- Encloses the rear half of a wafer robot's drive body, so that nothing the drives shed gets into the clean air. It comes off for greasing.
- Datum: turn axis (x right, y to the rear) and the body's underside, z = 0.
- It is held on two upright faces at x = ±111, by M4 threads at y = 38, z = 100, 240, 380 and 520.
- The bottom plate inside reaches x = ±110.75 and y = 117.75, with its corners cut off at 45 degrees by 38. The mounting plate's underside is at z = 568. A front cover ends just ahead of y = 0.
- A connector panel has its outer face at y = 118, from x = 0 to 70 and z = 61 to 232. Its fittings lie within x = 13 to 59, z = 88 to 198. It has M3 threads at x = 10 and 60, z = 223.
- The moving drag chain reaches y = 114.25.
- Outside, the well's wall is 150 from the axis.
- A fan keeps the inside slightly below room pressure.
- 300 a year, without forming dies.

Without dies, a long cover is best cut flat and folded. I use 1.52 sheet of 5052-H32, which takes an inside radius of 2, with four bends of 45 degrees that follow the frame's cut corners. The bends also stiffen the tall sheet. It is painted, except on the seats of its screws: these stay bare, so that the screws earth the cover, as 230 V motor leads run inside.

The inner face lies at y = 118 and passes the drag chain with 3.75 to spare. The cover is 567.5 high and ends 0.5 under the mounting plate. Its side edges stop 0.25 short of the middle, so the covers do not jam against each other.

In the well the cover cannot come off: its sides must go back by 118 to clear the bottom plate, and the wall leaves 30 behind it. Sides short enough for that would leave the body open toward the front cover, so no cut of this sheet cures it. The lead engineer has to choose: either the robot is lifted out of the well each time it is greased, or the buyer is asked for a well whose rear wall comes off. Until that is settled, the robot must be lifted out. The cover is the same for both.

One window of 60 × 132 serves all the connectors and leaves more than 7 round them. The sheet still overlaps the panel by at least 4 on every side, which keeps the opening closed.

The eight side holes are 5 for M4 screws, and the two over the panel are 4 for M3. That play takes up the scatter of four bends.

The model, in FreeCAD:

```python
"""Rear cover, with a window for the connectors. Drawn half a turn about the turn axis from its place: x and y have the opposite signs here."""

import math
import FreeCAD as App
import Part
from FreeCAD import Vector


def grid(xs, ys):
    return [(x, y) for x in xs for y in ys]


def pair(offset, middle=0):
    return middle - offset, middle + offset


THIN_SHEET = 1.52
THIN_BEND = 2
PLATE_TOP = 580  # over the body's underside
PLATE_THICK = 12
PLATE_UNDER = PLATE_TOP - PLATE_THICK
BODY_X, BODY_Y, BODY_CHAMFER = 111, 118, 38
COVER_SCREWS = grid(pair(38), [100, 240, 380, 520])
COVER_GAP = 0.25
PANEL_SCREW_X = (10, 60)
PANEL_COVER_SCREWS = grid(PANEL_SCREW_X, [223])
PANEL_WINDOW = (36, 146, 60, 132)  # middle in x and z, width, height


def joined(bends):
    """A face from corners, each one point or the three points of an arc, with straight lines between."""
    edges = []
    for bend, following in zip(bends, bends[1:] + bends[:1]):
        if len(bend) == 3:
            edges.append(Part.Arc(*bend).toShape())
        if (bend[-1] - following[0]).Length > 1e-6:
            edges.append(Part.makeLine(bend[-1], following[0]))
    return Part.Face(Part.Wire(edges))


def outline(*corners):
    """A polygon through (x, y, corner radius)."""
    points = [Vector(x, y, 0) for x, y, radius in corners]
    bends = []
    for k, here in enumerate(points):
        radius = corners[k][2]
        if not radius:
            bends.append([here])
            continue
        back = (points[k - 1] - here).normalize()
        ahead = (points[(k + 1) % len(points)] - here).normalize()
        half = math.acos(back.dot(ahead)) / 2
        run, bulge = radius / math.tan(half), radius / math.sin(half) - radius
        bends.append([here + back * run, here + (back + ahead).normalize() * bulge, here + ahead * run])
    return joined(bends)


def folded(line, thick, radius):
    """The section of a bent sheet that lies to the right of a line which only turns left."""
    points = [Vector(x, y, 0) for x, y in line]
    normals = [(b - a).normalize().cross(Vector(0, 0, 1)) for a, b in zip(points, points[1:])]
    outer = [p + (m + n) * (thick / (1 + m.dot(n))) for p, m, n in zip(points, normals[:1] + normals, normals + normals[-1:])]
    bent = [0 < k < len(points) - 1 for k in range(len(points))]
    return outline(*[(p.x, p.y, (radius + thick) * b) for p, b in zip(outer, bent)], *[(p.x, p.y, radius * b) for p, b in zip(points, bent)][::-1])


def body_side():
    """The front half of the body's eight-sided outline, from left to right."""
    x, y = BODY_X, BODY_Y
    return [(-x, BODY_CHAMFER - y), (BODY_CHAMFER - x, -y), (x - BODY_CHAMFER, -y), (x, BODY_CHAMFER - y)]


def cover_fold():
    return [(-BODY_X, -COVER_GAP), *body_side(), (BODY_X, -COVER_GAP)]


def cover_shell():
    shell = folded(cover_fold(), THIN_SHEET, THIN_BEND).extrude(Vector(0, 0, PLATE_UNDER - 2 * COVER_GAP))
    left, right = pair(BODY_X + THIN_SHEET)
    holes = [Part.makeCylinder(5 / 2, right - left, Vector(left, y, z), Vector(1, 0, 0)) for y, z in COVER_SCREWS if y < 0]
    return shell.cut(holes)


x, z, wide, high = PANEL_WINDOW
cover = cover_shell()

window = Part.makeBox(wide, THIN_SHEET, high, Vector(-x - wide / 2, -BODY_Y - THIN_SHEET, z - high / 2))
window = window.makeFillet(5, [e for e in window.Edges if e.BoundBox.YLength > THIN_SHEET / 2])
cover = cover.cut(window)

holes = [Part.makeCylinder(4 / 2, THIN_SHEET, Vector(-u, -BODY_Y, v), Vector(0, -1, 0)) for u, v in PANEL_COVER_SCREWS]
cover = cover.cut(holes)

result = cover
Part.show(result)
```
